Signals cross a robot tool changer where sprung pins press on fixed contacts. This is the fixed contact, nine to a changer, 10,800 a year.

Measured from the outer face of its plastic block:
- The block's floor is 5.6 mm thick, with 2.00 mm holes at 3.5 mm pitch.
- A circuit board, 1.6 mm thick with 1.2 mm holes, lies with its near side at 7.3 mm. The contact is soldered there.
- The opposite block stops 2.5 mm away. Its pins have rounded 2 mm heads, stand out 3.1 mm and can travel 1.4 mm; they should be pressed about 1 mm, with 0.7 N.
- Current: 2 A at 24 V.
- It must stay put when pushed or pulled, in oil mist, for a million touches.

One turned piece serves as touch face, anchor and solder tail. Brass C360 turns cleanly at this size and carries the current; gold over nickel keeps the light contact reliable in oil mist.

The head is 0.4 mm thick, so the opposite pin is pressed 3.1 − (2.5 − 0.4) = 1.0 mm. At 2.5 mm across it is wider than the pin's head, leaves 1 mm to its neighbour, and rests on the block against the pin's push.

The shank is 2.025 mm in a 2.00 mm hole. More interference, nine times over, would strain the plastic. Against pulling, a 1.7 mm neck is cut from 2.6 to 3.8 mm. The plastic closes into it behind a barb, which is tapered on its leading side and square behind.

Beyond the floor, the 1.7 mm stem ends at 7.3 mm as a shoulder for the board. A 1 mm tail goes through and stands out 0.9 mm for solder.

CAD program (OpenSCAD, mm):

```openscad
// Contact pad.

$fn = 96;

CONTACT_D = 2;
TAIL_D = 1;
TAIL_Z = 9.8;
PAD_D = 2.5;
PAD_T = 0.4;
PAD_PRESS = 0.025;
BARB_Z = 3.8;
BARB_L = 1.2;
BARB_NECK_D = 1.7;
BARB_NECK_L = 1.2;
BOARD_T = 1.6;
DSUB_Z = 8.1;
BOARD_Z = DSUB_Z - BOARD_T / 2;

// Head, press shank, a neck and a barb that the plastic closes behind, the board's shoulder, the tail.
module contact_profile(head_d, head_t) {
    r = (CONTACT_D + PAD_PRESS) / 2;
    neck = BARB_NECK_D / 2;
    foot = BARB_Z - BARB_NECK_L;
    polygon([
        [0, -head_t],
        [head_d / 2, -head_t],
        [head_d / 2, 0],
        [r, 0],
        [r, foot],
        [neck, foot],
        [neck, BARB_Z],
        [r, BARB_Z],
        [r, BARB_Z + 0.3],
        [neck, BARB_Z + BARB_L],
        [neck, BOARD_Z],
        [TAIL_D / 2, BOARD_Z],
        [TAIL_D / 2, TAIL_Z],
        [0, TAIL_Z]
    ]);
}

module pad() {
    rotate_extrude()
        contact_profile(PAD_D, PAD_T);
}

pad();
```
